- Job: joins one unstripped wire to a circuit board in a network jack.
- Heights are in mm above the board's rear face.
- Wire: solid copper, 0.40 to 0.57 across, 0.9 to 1.45 over its insulation. It is pushed in crosswise with about 20 N and stops at 8.5.
- Board: 1.6 thick, plated hole 0.95. In front of it is a pocket 1.3 x 0.8, 1.5 deep. Other joints are finished by then, so no more heat.
- Plastic holder: pocket 2.3 x 0.46, from 5.0 up to 10.5; it must hold the piece before the board is fitted.
- 1.5 A, 20 rewirings, indoors.
- Eight per jack make 4,000,000 a year.

At four million a year this has to be a flat blank with no forming. It is stamped from 0.38 mm phosphor bronze in a progressive die and tinned over nickel.

The 0.32 mm slot is narrower than the thinnest conductor, so its edges cut the insulation and the two beams stay spread against the copper. It is also 0.84 of the thickness, about as narrow as I want to punch. The beams are 0.94 mm wide at the root and 0.73 mm at the throat, and the slot runs from 5.4 to 9.5 mm, so the wire rests 1.0 mm below the throat. A 1.3 mm mouth centres it. The thickest conductor spreads each beam by 0.125 mm, which strains its root by about 1.7%, some three times what the bronze springs back from. The slot then stays open at roughly 0.45 mm and no longer grips a 0.40 mm wire, so rewiring must use the same gauge or a thicker one.

The blade needs room to spread. With parallel sides, the thickest conductor would open it to about 2.6 mm near the top, but the holder's pocket is 2.3 mm wide, so the beams would jam against the plastic and 20 N wouldn't push the wire home. The blade's sides therefore taper from 2.2 mm across at 5.8 to 1.7 mm at the tip, which keeps the spread beams about 0.05 mm clear on each side.

With no heat allowed, the tail is a press fit: 1.05 mm wide for the 0.95 mm hole, with a 1.4 mm long eye that lets it squeeze in. Shoulders on the 2.2 mm blade rest on the board and take the push of the wire. Small barbs, 2.36 mm across, grip the holder's pocket.

CAD program (CadQuery, mm):

```python
"""IDC terminal."""

import cadquery as cq

BOARD_X = 12.4
BOARD_T = 1.6
BOARD_BACK = BOARD_X + BOARD_T
TAIL_OUT = 0.6
IDC_T, IDC_W, IDC_BARB, IDC_SLOT, IDC_MOUTH = 0.38, 2.2, 0.08, 0.32, 1.3
IDC_TAIL_W, IDC_BELLY_L, IDC_EYE_W, IDC_EYE_L = 1.05, 0.7, 0.32, 1.4
IDC_TIP_X, IDC_THROAT_X, IDC_ROOT_X = 24.3, 23.5, 19.4
IDC_TIP_W = 1.7  # the blade tapers to this, so that its spread beams stay clear of the holder's pocket
FLOOR_X0 = 19.0
PLAY = 0.1
LEAD_IN = 0.4


def idc_outline():
    """The flat terminal, its shoulder on y = 0: pointed tail, tapering blade with a barb for the housing, bevelled mouth and slot."""
    tip, throat, root, barb = (x - BOARD_BACK for x in (IDC_TIP_X, IDC_THROAT_X, IDC_ROOT_X, FLOOR_X0 + LEAD_IN))
    w, tail, land = IDC_W / 2, IDC_TAIL_W / 2, (BOARD_T - IDC_BELLY_L) / 2
    half = [(tail / 2, -BOARD_T - TAIL_OUT), (tail, land - BOARD_T), (tail, -land), (tail - PLAY, 0), (w, 0), (w, barb), (w + IDC_BARB, barb), (w, barb + LEAD_IN),
            (IDC_TIP_W / 2, tip), (IDC_MOUTH / 2, tip), (IDC_SLOT / 2, throat), (IDC_SLOT / 2, root)]
    return half + [(-u, v) for u, v in reversed(half)]


root = IDC_ROOT_X - BOARD_BACK
slot_root = cq.selectors.BoxSelector((-IDC_SLOT, root - 0.1, 0), (IDC_SLOT, root + 0.1, IDC_T))

terminal = (
    cq.Workplane("XY")
    .polyline(idc_outline())
    .close()
    .extrude(IDC_T)
    .edges("|Z")
    .edges(slot_root)
    .fillet(IDC_SLOT / 2 - 0.01)
)
eye = cq.Workplane("XY").center(0, -BOARD_T / 2).slot2D(IDC_EYE_L, IDC_EYE_W, 90).extrude(IDC_T)

result = terminal.cut(eye)
```
